- Keeps water out between the tray and the lid of an inverter housing, to IP65.
- Datum: centre of the tray's flat rim.
- The rim is about 78.6 x 199.6 mm outside, and its land is 4 mm wide.
- The lid bears on the tray metal to metal inside an outline of 72.8 x 193.8 mm with 3.4 mm corners. Outside that outline it is stepped back and leaves a gap of 1.6 mm.
- Six M4 screws close the lid, all of them inside that outline.
- Stay within the housing's outside, 79 x 200 mm with 6.5 mm corners.
- Inside temperature up to 85 °C. The lid comes off for service and must not drop the seal.
- 3,000 a year.

The gap is flat and has the same height all round, so a flat ring from sheet is enough. Silicone stands the 85 °C and keeps its spring. A steel-rule die cuts the ring in one stroke and costs little, which suits 3,000 a year; a moulded seal would need a mould for the same section.

The sheet is 2 mm thick. Closed to 1.6 mm it is squeezed by 20 %, and since the lid stops on metal, the screws cannot crush it further.

The inside matches the lid's step at 72.8 x 193.8 mm, so the step locates the ring. The band is 2.2 mm wide, which brings the outside to 77.2 x 198.2 mm while the ring lies free. Silicone keeps its volume, so the closed band spreads to 2.2 x 2 / 1.6 = 2.75 mm, all of it outward from the step, and reaches 78.3 x 199.3 mm, which is still on the rim. A 3 mm band would lie just within the housing's outline when free, but it would close to 3.75 mm and stand about 0.65 mm outside the housing. The screws lie inside the band, so it needs no holes. An adhesive face keeps it on the lid when the housing is opened.

The model, in CadQuery:

```python
"""Lid gasket. The origin is the middle of the housing outline's short edge, on the tray's rim; the rim's centre lies at (0, 100, 0)."""

import cadquery as cq

BOX_W = 79
BOX_L = 200
BOX_R = 6.5
STEP_INSET = 3.1  # from the housing's outline to the lid's step, which locates the ring
GASKET_W = 2.2  # free; squeezed to 1.6 mm it spreads outward to 2.75 and stays on the rim
LID_GASKET_T = 2


def plate(width, length, radius, thickness, at=(0, 0)):
    return (
        cq.Workplane("XY", origin=(at[0], at[1], 0))
        .box(width, length, thickness, centered=(True, True, False))
        .edges("|Z")
        .fillet(radius)
    )


def box_plate(thickness, inset=0):
    return plate(BOX_W - 2 * inset, BOX_L - 2 * inset, BOX_R - inset, thickness, (0, BOX_L / 2))


gasket = box_plate(LID_GASKET_T, STEP_INSET - GASKET_W).cut(box_plate(LID_GASKET_T, STEP_INSET))

result = gasket
```
